Beside a welding robot's shoulder hang loops of cable, two in 28 mm conduit and one in a 20 mm sleeve. As the arm swings they drift forward and would chafe on the iron casting. Something has to stand out from the casting's side and hold them back.

- Seat: a flat milled spot, 40 mm across, on an upright face.
- Stud: M10 in the middle of the spot, standing 18 mm out, square to the face.
- It guards at least the first 120 mm out from the face.
- The loops slide along it and round its end all day, and press sideways with up to 30 N.
- Spatter and dust; it should be renewable with simple tools.
- 400 a year.

Rubbing is the whole job, so the fender is a plain round bar of black acetal, which is slippery and kind to conduit. Painted metal would wear through and then scrape.

It is 38 mm thick and 136 mm long, turned from bar. Both ends have a 4 mm chamfer: the outer one so that a loop sliding over the end finds no sharp edge, the inner one leaving a seat 30 mm across, well inside the milled spot.

An M10 thread 21 mm deep takes the 18 mm of stud with room to spare, so the fender pulls up against the face. At the tip, 30 N tips it over the seat's edge and pulls the stud with 30 × 136 / 15 = 270 N, little for 18 mm of thread even in plastic. It unscrews by hand.

The part in CadQuery (millimetres):

```python
"""Loop fender, drawn standing: its seat lies on z = 0, and z points straight out from the casting's upright face."""

import math
import cadquery as cq

DRILL_POINT = 140
PITCH = {3: 0.5, 4: 0.7, 5: 0.8, 6: 1, 8: 1.25, 10: 1.5, 12: 1.75, 16: 2}


def tap_drill(d, depth):
    """Diameter and depth of the hole under a thread."""
    return d - PITCH[d], depth + 3 * PITCH[d]


def tapped(size, depth):
    """A tapped hole that runs up from the origin, with its drill point."""
    d, drilled = tap_drill(size, depth)
    point = d / 2 / math.tan(math.radians(DRILL_POINT / 2))
    return (
        cq.Workplane("XZ")
        .polyline([
            (0, 0),
            (size / 2, 0),
            (size / 2, depth),
            (d / 2, depth),
            (d / 2, drilled),
            (0, drilled + point),
        ])
        .close()
        .revolve(360, (0, 0), (0, 1))
    )


FENDER = cq.Workplane("XY").circle(38 / 2).extrude(136).edges("%CIRCLE").chamfer(4)  # the bar
FENDER_THREAD = tapped(10, 21)  # the thread for its stud

fender = FENDER.cut(FENDER_THREAD)

result = fender
```
